The fine filter in a robot vacuum's dust bin lies under a lift-off frame. A catch at each end must keep that frame down when the bin is turned over and knocked out, and let go by finger for cleaning. Heights are from the bin's floor beside the filter, distances from the filter's middle.

- The frame's tongue ends 38.8 mm out. It is 18 mm wide and lies between 9.5 and 11 mm high. It comes straight down. Above it the frame's side wall, 36.5 mm out, rises to 16.5 mm.
- The floor is polypropylene, with a nest for the catch's foot: 4.4 x 12.2 mm, 1 mm deep, starting 38.9 mm out.
- Frame and filter together weigh about 10 g.
- The bin's lid closes 22.5 mm above the floor.
- The frame is removed every week or so. Fine dust and rinsing water are normal.
- Needed: 200,000 a year, the same piece at both ends.

A catch that bends every week and gets wet suits polypropylene, and the foot can then be welded into the polypropylene nest.

The foot is 4.2 x 12 mm. From it rises a finger 1.3 mm thick, up to 16.5 mm. A groove 1.6 mm high takes the 1.5 mm tongue, and the nose above it overlaps the tongue by 0.8 mm. A long slope over the nose lets the frame push the finger aside on its way down.

To pass, the finger bends by 0.8 mm over about 9.4 mm of free length: 1.5 x 1.3 x 0.8 / 9.4² = 1.8% strain at the root, which polypropylene stands many times. A sloped corner relieves the root. The finger stands well above the nose, and its top is 2.5 mm clear of the frame's wall: too little for a fingertip, but enough for a fingernail to pull it back.

The profile is the same across the whole width. Drawn across the finger, the groove comes out of a plain two-part mould.

The model, in CadQuery:

```python
"""Filter latch. A spring finger whose groove takes a tongue of the mesh holder, the frame over the filter.
x runs from the filter's middle; the bin's floor beside the filter lies at z = 38.5."""

import cadquery as cq

THIN = 1.5
BENCH = 37
FILTER_W = 66
FILTER_RIM, FILTER_ROOM = 48, 2  # box and mesh holder meet here, and each squeezes half of the filter's foam strip
FILTER_BOX = FILTER_ROOM + 1.6
LATCH_X, LATCH_W, LATCH_T, LATCH_FOOT, LATCH_HOOK, LATCH_TOP = FILTER_W / 2 + FILTER_BOX + 2.4, 12, 1.3, 4.2, 0.8, 55  # two latches hold the mesh holder down; X: their inner face

foot, hook, tip = BENCH + THIN, FILTER_RIM + THIN + 0.1, LATCH_X - LATCH_HOOK - 0.2
back, heel = LATCH_X + LATCH_T, LATCH_X + LATCH_FOOT
side = [(LATCH_X, foot), (heel, foot), (heel, foot + THIN), (back + 0.8, foot + THIN), (back, foot + THIN + 0.8), (back, LATCH_TOP), (LATCH_X, LATCH_TOP),
        (tip, hook + 0.6), (tip, hook), (LATCH_X, hook), (LATCH_X, FILTER_RIM), (tip, FILTER_RIM), (tip, FILTER_RIM - 0.6), (LATCH_X, FILTER_RIM - 1.6)]
latch = cq.Workplane("XZ").polyline(side).close().extrude(LATCH_W / 2, both=True)

result = latch
```
